This arm carries the rear right motor of a folding drone; 200,000 a year. Datum: the pivot axis at the frame's thrust seat, a flat ring 11.4 to 13.5 mm across. x runs out along the open arm; depths go down.

- Fixed pin: 5 mm across, flange 7.3 deep. Three spring noses point inward to radius 3.7, one of them on x, 4.3 to 7.3 deep.
- The root turns in a cup 15.2 mm across at its floor and 14 deep. The cup is open on the side through which the arm swings; the end of its wall stops the open arm, and the body's side the folded one.
- Folding: 120° counter-clockwise from above, held at both ends.
- Motor: axis at x 80, base 15.4 mm across and 11.8 deep, M1.6 threads at y ±4.5.
- Three 0.6 mm wires run from motor to frame, through a hole at radius 4.95, 145° counter-clockwise from x.
- A cover with a foot closes the underside, with screw holes at x 14, 42, 65 and 86.

Loads: 0.8 N thrust, 5 N landing at the foot. Dry, 5 to 40 °C.

Wires, pivot and motor all need access from below, so the arm is a channel open underneath, injection moulded in ABS with 1.0 mm walls. It is 9.2 mm wide. Where it is shallowest, about 7.5 mm deep at x 18, the 5 N landing load gives some 13 MPa, which ABS carries well.

The root is a ring round a 7.2 mm sleeve that runs on the pin with 0.1 mm of end play. A narrow raised ring on top bears on the frame's seat. The root ends 0.3 mm above the cup's floor. Two sets of three ribs on the sleeve reach radius 4.1, so the noses must give way by 0.4 mm at either end of the fold.

A 1.5 mm curved slot through the top spans 152°, the 120° of travel plus 16° each way, and lets the wires pass in any position. The motor sits in a recess 1.2 mm deep, on screw pads 2.1 mm thick. Three ledges and a boss in the pod take the foot's load.

The model, in CadQuery:

```python
"""Rear right arm. z = 0 is the top of the root, 0.1 mm below the datum.
It is drawn as a left arm and mirrored at the end, so angles in the code run the other way."""

import math
import cadquery as cq

WALL = 1.0
DRAFT = 0.8
PIN_DRAFT = 0.6
SLOPE = math.tan(math.radians(DRAFT))
PILOT = 1.1  # cored holes for thread-forming screws
ARM_L, ARM_HALF, POD_R, POD_H, HUB_BORE = 80, 4.6, 9.1, 9.5, 6.25
PIVOT = (33.5, 41.2, 26.5)
FOLD = -120  # degrees from open to folded, for a left arm
LEG = 6.5
HUB_R, HUB_DEPTH = 7.5, 13.6  # the rear ring runs clear of the cup's floor
ARM_TOP = [(-12, 0, 0), (10, 0, 8), (18, -3, 20), (95, -9.5, 0)]
ARM_BOTTOM = [(-12, -10.3, 0), (18, -10.3, 3), (23, -13, 3), (60, -17.6, 10), (70, -20, 10), (95, -20, 0)]
ROOT_MARK, ROOT_CREASE, KNUCKLE_WINDOW_Z = 14, 22, -7
COVER_SCREWS, POD_SCREW, POD_FLOOR = (14, 42, 65), 6, 2
SEAT_DEPTH, SEAT_T, SCREW_PAD, MOTOR_WASHER = 1.2, 1.4, 2.1, 4.2  # motor seat in the pod
PIN_D = 5
PIN_PLAY = 0.15
THRUST_H = 0.1
SLEEVE_D = 7.2
SLEEVE_L = 7.1
END_PLAY = 0.1
PIN_FOOT = -9.5
TONGUES = 3
RIB_AT = 4.1
RIB_RAMP = 48
RIB_LEAD = 8.5
FLANGE_Z = -SLEEVE_L - END_PLAY
WIRE_R = 4.95
WIRE_EXIT = 215
MOTOR_HOLES = 4.5
POD_BOTTOM = LEG - PIVOT[2]
MOTOR_SEAT = POD_BOTTOM + POD_H - SEAT_DEPTH


def outline(work, corners, inset=0.0):
    """Draws a closed wire through corners (x, y, radius) on a workplane, moved inward by inset."""
    points = [cq.Vector(x, y) for x, y, _ in corners]
    way = math.copysign(1, sum(a.cross(b).z for a, b in zip(points, points[1:] + points[:1])))
    bends = []
    for k, (point, (_, _, radius)) in enumerate(zip(points, corners)):
        a, b = (point - points[k - 1]).normalized(), (points[(k + 1) % len(points)] - point).normalized()
        turn = math.atan2(a.cross(b).z, a.dot(b))
        point = point + cq.Vector(-a.y - b.y, a.x + b.x) * (way * inset / (1 + a.dot(b)))
        radius = radius and max(radius - math.copysign(1, turn) * way * inset, 0.2)
        reach = radius * math.tan(abs(turn) / 2)
        middle = point + (b - a).normalized() * (radius * (1 / math.cos(turn / 2) - 1)) if reach else None
        bends.append((point - a * reach, middle, point + b * reach))
    work = work.moveTo(bends[0][0].x, bends[0][0].y)
    for (_, middle, end), (following, _, _) in zip(bends, bends[1:] + bends[:1]):
        if middle is not None:
            work = work.threePointArc((middle.x, middle.y), (end.x, end.y))
        if (following - end).Length > 1e-5:
            work = work.lineTo(following.x, following.y)
    return work.wire()


def rect(x0, x1, y0, y1, radius=0.0):
    return [(x0, y0, radius), (x1, y0, radius), (x1, y1, radius), (x0, y1, radius)]


def polar(radius, angle, centre=(0, 0)):
    return centre[0] + radius * math.cos(math.radians(angle)), centre[1] + radius * math.sin(math.radians(angle))


def around(centre, radius, start, end):
    """Corners that round a centre from one angle to another."""
    count = math.ceil(abs(end - start) / 100)
    step = (end - start) / count
    return [(*polar(radius / math.cos(math.radians(step / 2)), start + step * (k + 0.5), centre), radius) for k in range(count)]


def tooth(crest, foot, ramp, land=0.3):
    """A detent's tooth that points along x, with two equal ramps."""
    half = land / 2 + abs(crest - foot) / math.tan(math.radians(ramp))
    return [(foot, -half, 0), (crest, -land / 2, 0), (crest, land / 2, 0), (foot, half, 0)]


def closed(line, level):
    """A side view: the line, closed down or up to a level."""
    return line + [(line[-1][0], level, 0), (line[0][0], level, 0)]


def height(line, at):
    (a, low, _), (b, high, _) = next(pair for pair in zip(line, line[1:]) if pair[1][0] >= at)
    return low + (high - low) * (at - a) / (b - a)


def pad(corners, z0, z1, draft=0.0, inset=0.0, on="XY"):
    """Extrudes an outline from z0 to z1; it narrows by draft on the way."""
    start = outline(cq.Workplane(on).workplane(offset=z0), corners, inset)
    if draft:
        tip = inset + abs(z1 - z0) * math.tan(math.radians(draft))
        return outline(start.workplane(offset=z1 - z0), corners, tip).loft(ruled=True)
    return start.extrude(z1 - z0)


def across(corners, inset=0.0):
    """Extrudes a side view right through the piece."""
    return pad(corners, -120, 120, inset=inset, on="XZ")


def post(d, z0, z1, draft=0.0):
    """A round boss or hole, d across at z0; it narrows by draft toward z1."""
    length = abs(z1 - z0)
    foot, way = cq.Vector(0, 0, z0), cq.Vector(0, 0, math.copysign(1, z1 - z0))
    if draft:
        tip = d / 2 - length * math.tan(math.radians(draft))
        return cq.Workplane(obj=cq.Solid.makeCone(d / 2, tip, length, foot, way))
    return cq.Workplane(obj=cq.Solid.makeCylinder(d / 2, length, foot, way))


def pilot(z0, z1):
    """The cored hole of a thread-forming screw, which enters at z0."""
    return post(PILOT + 0.05, z0, z1, PIN_DRAFT)


def turned(profile, angle=360):
    """Revolves corners (r, z) or (r, z, radius) about z."""
    return outline(cq.Workplane("XZ"), [(*p, 0)[:3] for p in profile]).revolve(angle, (0, 0, 0), (0, 1, 0))


def sector(r0, r1, start, end, z0, z1):
    return turned(rect(r0, r1, z0, z1), end - start).rotate((0, 0, 0), (0, 0, 1), start)


def rim(body):
    """The edges round the faces of a body that look up."""
    edges = [e for f in body.faces().vals() if f.normalAt().z > 0.9 for e in f.Edges()]
    return [e for e in edges if sum(e.isSame(other) for other in edges) == 1]


def arm_plan():
    flank = polar(POD_R, 110, (ARM_L, 0))
    neck = flank[0] - (flank[1] - ARM_HALF) / math.tan(math.radians(20))
    return [(-2, -ARM_HALF, 1.6), (neck, -ARM_HALF, 12), *around((ARM_L, 0), POD_R, -110, 110), (neck, ARM_HALF, 12), (-2, ARM_HALF, 1.6)]


def arm_room(inset):
    """The channel of the wires and the room under the motor seat."""
    seat = turned([(0, -SEAT_T * inset), (8.2 + 0.8 * inset, -SEAT_T * inset), (9.2 + 0.5 * inset, SEAT_DEPTH - inset), (15.2 + 0.5 * inset, SEAT_DEPTH + 6 - inset), (0, 8)])
    return (
        pad(arm_plan(), POD_BOTTOM - 2, 1, DRAFT, inset - 2 * SLOPE)
        .intersect(across(closed(ARM_TOP, -30), inset))
        .cut(seat.translate((ARM_L, 0, MOTOR_SEAT)))
    )


def cover_seats():
    """Where the heads of the cover's screws bear."""
    return [(x, round(height(ARM_BOTTOM, x - 1.5) + 1.3, 1)) for x in COVER_SCREWS]


def knuckle_window():
    return pad(rect(-3.8, 3.3, -9, -4.5), -HUB_DEPTH - 1, KNUCKLE_WINDOW_Z, DRAFT)


def make_arm():
    bottom, seat, depth = POD_BOTTOM, MOTOR_SEAT, HUB_DEPTH
    arm = pad(arm_plan(), bottom - 1, 1, DRAFT, -SLOPE).intersect(across(closed(ARM_TOP, -30)))
    arm = arm.newObject(rim(arm)).fillet(1)
    arm = arm.intersect(across(closed(ARM_BOTTOM, 5)))
    motor = turned([(0, 0), (7.9, 0), (7.9, SEAT_DEPTH), (9.2, SEAT_DEPTH), (15.2, SEAT_DEPTH + 6), (0, SEAT_DEPTH + 6)])
    arm = arm.cut(motor.translate((ARM_L, 0, seat))).cut(arm_room(WALL))

    # root ring, the thrust face that bears on the frame, the sleeve, the wire ways and the detent ribs
    bulkhead = post(2 * HUB_R + 0.4, -0.6, ARM_BOTTOM[0][1], DRAFT).intersect(
        pad(rect(3, 9, 0.5 - ARM_HALF, ARM_HALF - 0.5), -depth, 0)
    )
    arm = (
        arm.union(post(2 * HUB_R, -depth, 0, DRAFT))
        .union(turned(rect(5.8, 6.8, -0.5, THRUST_H)))
        .union(bulkhead)
        .cut(post(2 * (HUB_BORE + (depth + PIN_FOOT) * SLOPE), -depth, -1.2, DRAFT))
        .union(post(SLEEVE_D, -1, -SLEEVE_L, PIN_DRAFT))
    )
    lead = math.copysign(RIB_LEAD, FOLD)
    rib = pad(tooth(RIB_AT, SLEEVE_D / 2 - 0.3, RIB_RAMP), -1, -SLEEVE_L, PIN_DRAFT, -0.05)
    for angle in (-lead, lead - FOLD):
        for k in range(TONGUES):
            arm = arm.union(rib.rotate((0, 0, 0), (0, 0, 1), angle + k * 360 / TONGUES))
    ends = sorted((WIRE_EXIT, WIRE_EXIT - FOLD))
    arm = (
        arm.cut(turned([(SLEEVE_D / 2 - 0.1, -SLEEVE_L), (RIB_AT + 0.2, -SLEEVE_L), (RIB_AT + 0.2, 0.6 - SLEEVE_L)]))
        .cut(post(PIN_D + PIN_PLAY, FLANGE_Z, 1, PIN_DRAFT))
        .cut(pad(rect(5, 9, -2.2, 2.2), -depth - 1, -1.2, DRAFT))
        .cut(sector(WIRE_R - 0.75, WIRE_R + 0.75, ends[0] - 16, ends[1] + 16, -1.3, 1))
        .cut(knuckle_window())
    )

    for x, z in cover_seats():
        top = height(ARM_TOP, x)
        boss = post(3.1, top, z + WALL, PIN_DRAFT).cut(pilot(z + WALL, top - 2)).translate((x, 0, 0))
        arm = arm.union(boss.intersect(across(closed(ARM_TOP, -30), WALL / 2)))

    start, way = ROOT_MARK + 2, math.copysign(1, FOLD)
    crease = pad([(start, 0, 0), (start + 0.9, 0, 0), (ROOT_CREASE + 0.9, way * (ARM_HALF - 1.3), 0), (ROOT_CREASE, way * (ARM_HALF - 1.3), 0)], -5, 1)
    arm = arm.cut(crease.cut(across(closed(ARM_TOP, -30), 0.1)))
    fall = math.degrees(math.atan(height(ARM_TOP, ROOT_MARK) - height(ARM_TOP, ROOT_MARK + 1)))
    mark = pad(rect(-1.5, 1.5, -0.7, 0.7, 0.65), -0.35, 1, -15, 0.1)
    arm = arm.cut(mark.rotate((0, 0, 0), (0, 1, 0), fall).translate((ROOT_MARK, 0, height(ARM_TOP, ROOT_MARK))))

    # ledges and the screw boss that take the leg's load
    ledge = pad(rect(6.7, 8.5, -0.55, 0.55), seat - 1, bottom + POD_FLOOR, PIN_DRAFT)
    for angle in (-90, 0, 90):
        arm = arm.union(ledge.rotate((0, 0, 0), (0, 0, 1), angle).translate((ARM_L, 0, 0)))
    screw = (ARM_L + POD_SCREW, 0, 0)
    arm = arm.union(post(3.1, seat - 1, bottom + POD_FLOOR, PIN_DRAFT).translate(screw))
    arm = arm.cut(pilot(bottom + POD_FLOOR, seat - 2).translate(screw))
    holes = [(ARM_L, MOTOR_HOLES, 0), (ARM_L, -MOTOR_HOLES, 0)]
    for hole in holes:
        arm = arm.union(post(MOTOR_WASHER + 0.6, seat - 1, seat - SCREW_PAD).translate(hole))
    for hole in holes:
        arm = arm.cut(post(1.8, seat + 1, seat - SCREW_PAD).translate(hole))
    arm = arm.cut(post(3.6, seat + 1, seat - 2).translate((ARM_L, 0, 0)))
    return arm.cut(pad(rect(-7.4, -4.6, -1.6, 1.6, 0.8), seat + 1, seat - 2).translate((ARM_L, 0, 0)))


rear_arm = make_arm()

result = rear_arm.mirror("XZ")
```
